Small photoelectric sensors on a shuttle look down the lane for a target 1500 mm away. This part holds one of them and lets it be aimed.

- Datum: the frame's outer face, and the sensor's axis where it passes that face.
- The sensor is 30 wide and 16 high, and weighs 35 g. It has M3 threads in its underside, 11 and 24 mm out from the face.
- The frame has M3 threads 9 mm either side of the axis and 22 below it.
- The sensor is set 2° outward, and needs about 4° sideways, either way from straight ahead, to reach the target.
- A plastic cover leaves 30 mm in front of the face. Aiming is done before it goes on.
- The setting must hold through starts and stops.
- 600 a year.

A 35 g sensor needs little strength but a fixed angle, so an L of 2 mm galvanised sheet is enough, laser-cut and bent once. Zinc-coated sheet needs no paint in dry air.

The foot is 20 mm deep and lies on the frame, with two 3.4 mm holes 18 mm apart. The shelf stands out 29 mm under the sensor, 1 mm inside the cover. Both are 30 wide, the same as the sensor.

The shelf does the aiming. The screw 24 mm out sits in a round hole and is the pivot. The one 11 mm out sits in a slot that lets it move 1 mm to each side. At 13 mm from the pivot that is 4.4° either way. Tightening both screws locks the angle by friction over the sensor's flat underside. Up and down there is no adjustment; the bend sets it.

CAD program (FreeCAD, mm):

```python
"""Lane bracket."""

import math

import FreeCAD as App
import Part
from FreeCAD import Vector

LANE_SENSOR = (30, 16)
LANE_TAPS = (24, 11)
LANE_SWING = 2
LANE_SHELF, LANE_FEET = (30, 29, 20), [(x, -22) for x in (-9, 9)]  # its bracket: width, reach and leg
SHEET_T = 2  # sensor brackets
CLEAR = {3: 3.4, 4: 4.5, 5: 5.5, 6: 6.6, 8: 9, 10: 11, 12: 13.5, 14: 15.5}


def folded(y, wide, reach, leg, t):
    """A sheet with its leg on the ground and its shelf upright at y; thin sheet is bent at a radius of one thickness."""
    x, inner, outer = -wide / 2, t, 2 * t
    cy, cz = y - outer, outer  # centre of the bend
    d = math.sqrt(0.5)
    a, b = Vector(x, y - leg, 0), Vector(x, cy, 0)
    c, e = Vector(x, y, cz), Vector(x, y, reach)
    f, g = Vector(x, y - t, reach), Vector(x, y - t, cz)
    h, i = Vector(x, cy, t), Vector(x, y - leg, t)
    section = Part.Wire([
        Part.LineSegment(a, b).toShape(),
        Part.Arc(b, Vector(x, cy + outer * d, cz - outer * d), c).toShape(),
        Part.LineSegment(c, e).toShape(),
        Part.LineSegment(e, f).toShape(),
        Part.LineSegment(f, g).toShape(),
        Part.Arc(g, Vector(x, cy + inner * d, cz - inner * d), h).toShape(),
        Part.LineSegment(h, i).toShape(),
        Part.LineSegment(i, a).toShape(),
    ])
    return Part.Face(section).extrude(Vector(wide, 0, 0))


(wide, reach, leg), shelf = LANE_SHELF, -LANE_SENSOR[1] / 2
bracket = folded(shelf, wide, reach, leg, SHEET_T)

r = CLEAR[3] / 2
holes = [Part.makeCylinder(r, SHEET_T + 2, Vector(x, y, -1)) for x, y in LANE_FEET]
holes.append(Part.makeCylinder(r, SHEET_T + 2, Vector(0, shelf + 1, LANE_TAPS[0]), Vector(0, -1, 0)))

# 4 degrees each way; the sensor is aimed and locked before the cap goes on
s, y, z = LANE_SWING / 2, shelf + 1, LANE_TAPS[1]
slot = Part.Wire([
    Part.LineSegment(Vector(-s, y, z - r), Vector(s, y, z - r)).toShape(),
    Part.Arc(Vector(s, y, z - r), Vector(s + r, y, z), Vector(s, y, z + r)).toShape(),
    Part.LineSegment(Vector(s, y, z + r), Vector(-s, y, z + r)).toShape(),
    Part.Arc(Vector(-s, y, z + r), Vector(-s - r, y, z), Vector(-s, y, z - r)).toShape(),
])
holes.append(Part.Face(slot).extrude(Vector(0, -SHEET_T - 2, 0)))

result = bracket.cut(holes)
Part.show(result)
```
